Inside the dry box of a pool robot, a 36 mm gearmotor of 0.4 kg needs its front face held against 1.8 N m of reaction torque, while a saddle carries its rear. From the motor's axis at that face, which has a 22 mm pilot and four M3 holes on a 28 mm circle, the fixing points lie 50.1 mm lower and 12.5 mm beyond the face: screw bosses 30.9 and 48.9 mm behind the axis, and a 3 mm locating peg midway, 4 mm high. Ahead of the axis the box's wall slopes from 2.6 mm away at 32 mm below it to 20.6 mm away at 3.4 mm below, which leaves little room under the motor's face; 50,000 a year, fitted from above by hand.

The fixing points lie behind and below the motor, so an L of sheet metal fits: an upright plate on the motor's face and a foot 34 mm wide under it. At this volume a progressive die pierces, trims and bends it in one run. Galvanised steel is enough in a dry box.

The torque pulls on the two screws, 18 mm apart, with 1.8 / 0.018 = 100 N. From screw to bend is 8.5 mm, and half the foot's width in 2 mm sheet then sees 100 × 8.5 / (17 × 2² / 6) = 75 MPa, about half of the steel's yield.

A 22.1 mm hole centres the motor. Two crossed slots, 3.2 mm wide, take its four screws. The foot's 3.15 mm hole drops over the peg, which sets the place before the screws go in.

The plate's lower front corner has a 17 mm radius to pass the sloping wall.

CAD program (OpenSCAD, mm):

```openscad
// Motor bracket, drawn in its place in the robot: x rearward from the front wheels' axis, y to the right from the robot's middle, z up from the pool floor.
// The motor's axis meets its front face at (33.1, -51, 86.1), and its shaft points to -y.

$fn = 96;
eps = 0.01;

CLEAR_D = 4;
WHEEL_R = 60;
BAND = 3;
LUG = 4;
WHEEL_AT = [0, WHEEL_R + BAND + LUG];
MODULE = 1.5;
RING_TEETH = 68;
DRIVE_TEETH = 17;
DRIVE_ARM = MODULE * (RING_TEETH - DRIVE_TEETH) / 2;
DRIVE_ANGLE = 30;
DRIVE_AT = [DRIVE_ARM * cos(DRIVE_ANGLE), WHEEL_AT[1] + DRIVE_ARM * sin(DRIVE_ANGLE)];
GEARMOTOR_Y = 51;
GEARMOTOR_PCD = 28;
GEARMOTOR_BOSS = 22;
BRACKET_T = 2;
BRACKET_Z = 36;
BRACKET_X = [56, 90];
BRACKET_FOOT = 19;
BRACKET_SCREWS = [for (x = [64, 82]) [x, -GEARMOTOR_Y - 12.5]];
BRACKET_PEG = [73, -GEARMOTOR_Y - 12.5];
PEG_D = 3;

// The points of the arc that rounds corner p, on the way from a to b.
function corner_arc(a, p, b, radius) =
    let (
        u = (a - p) / norm(a - p),
        v = (b - p) / norm(b - p),
        half = acos(u * v) / 2,
        centre = p + (u + v) / norm(u + v) * radius / sin(half),
        start = p + u * radius / tan(half) - centre,
        from = atan2(start[1], start[0]),
        turn = (180 - 2 * half) * sign(u[1] * v[0] - u[0] * v[1]),
        steps = ceil($fn * abs(turn) / 360)
    )
    [for (i = [0:steps]) centre + radius * [cos(from + turn * i / steps), sin(from + turn * i / steps)]];

// A polygon; a third number rounds that corner.
module shape(corners) {
    n = len(corners);
    points = [for (c = corners) [c[0], c[1]]];
    polygon([
        for (i = [0:n - 1])
            each len(corners[i]) > 2
                ? corner_arc(points[(i + n - 1) % n], points[i], points[(i + 1) % n], corners[i][2])
                : [points[i]]
    ]);
}

// Stands a profile up at so far to the left of the middle, with x rearward and its own y upward.
module flank(y) {
    translate([0, -y, 0])
        rotate([90, 0, 0])
            children();
}

module rounds(spots, d) {
    for (spot = spots)
        translate(spot)
            circle(d = d);
}

BRACKET_BEND = 2;
BRACKET_PLATE = [
    [DRIVE_AT[0] - 18, DRIVE_AT[1] + 18, 12],
    [DRIVE_AT[0] - 18, DRIVE_AT[1] - 18, 17],
    [BRACKET_X[0] - 10, DRIVE_AT[1] - 18, 6],
    [BRACKET_X[0], DRIVE_AT[1] - 34, 6],
    [BRACKET_X[0], BRACKET_Z + BRACKET_T + BRACKET_BEND],
    [BRACKET_X[1], BRACKET_Z + BRACKET_T + BRACKET_BEND],
    [BRACKET_X[1], DRIVE_AT[1] - 28, 6],
    [DRIVE_AT[0] + 20, DRIVE_AT[1] + 18, 10]
];

// The hole that centres the gearmotor, with four slots for its screws.
module motor_seat() {
    translate(DRIVE_AT) {
        circle(GEARMOTOR_BOSS / 2 + 0.05);
        for (turn = [45, 135])
            rotate(turn)
                hull()
                    for (side = [-1, 1])
                        translate([side * GEARMOTOR_PCD / 2, 0])
                            circle(d = 3.2);
    }
}

y = -GEARMOTOR_Y;
z = BRACKET_Z;
t = BRACKET_T;
r = BRACKET_BEND;

// The foot and its bend, with the foot's free corners rounded.
module foot() {
    intersection() {
        translate([BRACKET_X[0], 0, 0])
            rotate([90, 0, 90])
                linear_extrude(BRACKET_X[1] - BRACKET_X[0])
                    shape([
                        [y, z + 8],
                        [y, z, r + t],
                        [y - BRACKET_FOOT, z],
                        [y - BRACKET_FOOT, z + t],
                        [y - t, z + t, r],
                        [y - t, z + 8]
                    ]);
        translate([0, 0, z - 1])
            linear_extrude(10)
                shape([
                    [BRACKET_X[0], y - BRACKET_FOOT, 2],
                    [BRACKET_X[1], y - BRACKET_FOOT, 2],
                    [BRACKET_X[1], y + 1],
                    [BRACKET_X[0], y + 1]
                ]);
    }
}

difference() {
    union() {
        foot();
        flank(GEARMOTOR_Y)
            linear_extrude(t)
                shape(BRACKET_PLATE);
    }
    flank(GEARMOTOR_Y)
        translate([0, 0, -eps])
            linear_extrude(t + 2 * eps)
                motor_seat();
    translate([0, 0, z - eps])
        linear_extrude(t + 2 * eps) {
            rounds(BRACKET_SCREWS, CLEAR_D);
            rounds([BRACKET_PEG], PEG_D + 0.15);
        }
}
```
